Design the body of a robot vacuum's brush roller. It carries two soft blades and, between them, two rows of bristles on strips. All four are glued on later.

The datum is the roller's axis and the idle-side wall of the suction mouth, which is 162.5 mm wide.
- Idle end: a steel pin 3 mm across, knurled on the half that the core holds, reaches 10.2 mm into the mouth. Round it, a felt washer 1.2 mm thick lies on the wall.
- Driven end: a plug with a spigot 5.8 mm long. It is 17.86 mm across for the 2.9 mm next to its flange, and tapers to 17.2 mm beyond. Its 22 mm flange has its inner face at 161 mm.
- Blades: on opposite sides. Each has a foot 3.6 mm wide from 2 to 160.5 mm, with its underside 10.23 mm from the axis. The foot follows an arc that bows 11 mm sideways, from 5.5 mm on one side of the axis at its ends to 5.5 mm on the other at its middle.
- Guard bars pass 12.1 mm from the axis.

The roller runs at 1,270 rpm with 0.05 N m, and 0.11 N m when it jams. Hair and grit are everywhere. 100,000 a year.

The guard bars limit the radius to 12.1 mm, and the plug's flange suggests 22 mm across, which leaves 1.1 mm of clearance. The core is 159.5 mm long and starts 1.5 mm from the idle wall, 0.3 mm clear of the felt.

It is an injection-moulded PC-ABS tube. A solid bar of this size would sink and warp. The bore widens from 15 to 17.9 mm towards the driven end, so that one long core pin can draw out. Its last 2.9 mm are straight and locate the plug.

The idle end is closed by a 3 mm wall with a boss behind it. The 2.98 mm hole holds the steel pin by a press fit over about 8 mm.

Two grooves 3.66 mm wide and 0.8 mm deep follow the blades' arc. Beneath them at least 1.2 mm of wall remains. The jam torque shears it with about 110/(2 × 290 × 1.25) = 0.15 MPa, so strength isn't the limit. The surface between the grooves stays plain for the bristles.

The model, in build123d:

```python
"""Roller core. Its axis is x, and the idle-side wall of the mouth lies at x = -87.5."""

import math
from build123d import *

DRAFT = 1
LAND = 2.9
WALL = 3
THIN = 2
MOUTH_X0 = -87.5
MOUTH_X1 = 75
CORE_D = 22
CUT = Mode.SUBTRACT


def disc(at, d):
    return Face(Wire.make_circle(d / 2, Plane(origin=(*at, 0))))


def outline(*points, r=0):
    """A closed outline. A pair of points in the list is an arc through the first to the second."""
    here, edges = points[0], []
    for step in [*points[1:], points[0]]:
        if isinstance(step[0], tuple):
            edges.append(Edge.make_three_point_arc(here, *step))
        elif math.dist(here, step) > 1e-6:
            edges.append(Edge.make_line(here, step))
        here = step[1] if isinstance(step[0], tuple) else step
    with BuildSketch() as sketch:
        add(Face(Wire(edges)))
        if r:
            fillet(sketch.vertices(), r)
    return sketch.face()


def drafted(face, base, to, angle=DRAFT):
    """The sketch laid at height base and extruded to the other height, narrowing by the draft angle."""
    way = math.copysign(1, to - base)
    solid = Solid.extrude(face.moved(Pos(0, 0, base)), (0, 0, to - base))
    sides = [f for f in solid.faces() if abs(f.normal_at().Z) < 0.5]
    return solid.draft(sides, Plane((0, 0, base), z_dir=(0, 0, way)), angle) if angle else solid


def revolved(*profile, at=(0, 0)):
    """A profile of (radius, height) turned about an upright axis; its seam lies askew, clear of other features."""
    return Solid.revolve(Plane.XZ * outline(*profile), 360, Axis.Z).moved(Location((*at, 0), (0, 0, 97)))


def along_x(face, x0, x1):
    """A sketch in (y, z) extruded along x."""
    return Solid.extrude(Plane.YZ.offset(x0) * face, (x1 - x0, 0, 0))


ROLLER_X0 = MOUTH_X0 + 1.5
ROLLER_X1 = MOUTH_X1 - 1.5
CAP_X = -95.5
ROW_SWEEP = 5.5
BLADE_FOOT_R = 10.2
IDLE_PIN_X = CAP_X + 2.2
IDLE_PIN_L = 16


def row_outline(half, reach):
    """A curved row along the roller, in (x, across)."""
    mid, x0, x1 = (ROLLER_X0 + ROLLER_X1) / 2, ROLLER_X0 + reach, ROLLER_X1 - reach
    return outline((x0, ROW_SWEEP - half), ((mid, -ROW_SWEEP - half), (x1, ROW_SWEEP - half)), (x1, ROW_SWEEP + half), ((mid, half - ROW_SWEEP), (x0, ROW_SWEEP + half)))


def roller_body(r):
    return along_x(disc((0, 0), 2 * r), ROLLER_X0, ROLLER_X1)


def blade_foot(r, play=0):
    """The strip along the roller in which a blade is rooted, out to that radius."""
    return drafted(row_outline(1.8 + play, 0.5 - play), 6, 13, 0) & (roller_body(r) - roller_body(BLADE_FOOT_R + 0.03 - play))


pin_end = IDLE_PIN_X + IDLE_PIN_L
with BuildPart() as core:
    add(roller_body(CORE_D / 2))
    groove = blade_foot(CORE_D / 2 + 1, 0.03)
    add([groove, groove.rotate(Axis.X, 180)], mode=CUT)
    add(Plane.YZ * revolved((0, pin_end + THIN), (3.4, pin_end + THIN), (3.6, ROLLER_X0 + WALL), (7.5, ROLLER_X0 + WALL), (8.95, ROLLER_X1 - LAND), (8.95, ROLLER_X1), (0, ROLLER_X1)), mode=CUT)
    add(Plane.YZ * revolved((0, ROLLER_X0), (1.85, ROLLER_X0), (1.49, ROLLER_X0 + 0.4), (1.49, pin_end), (0, pin_end)), mode=CUT)  # the idle pin's seat

result = core.part
```
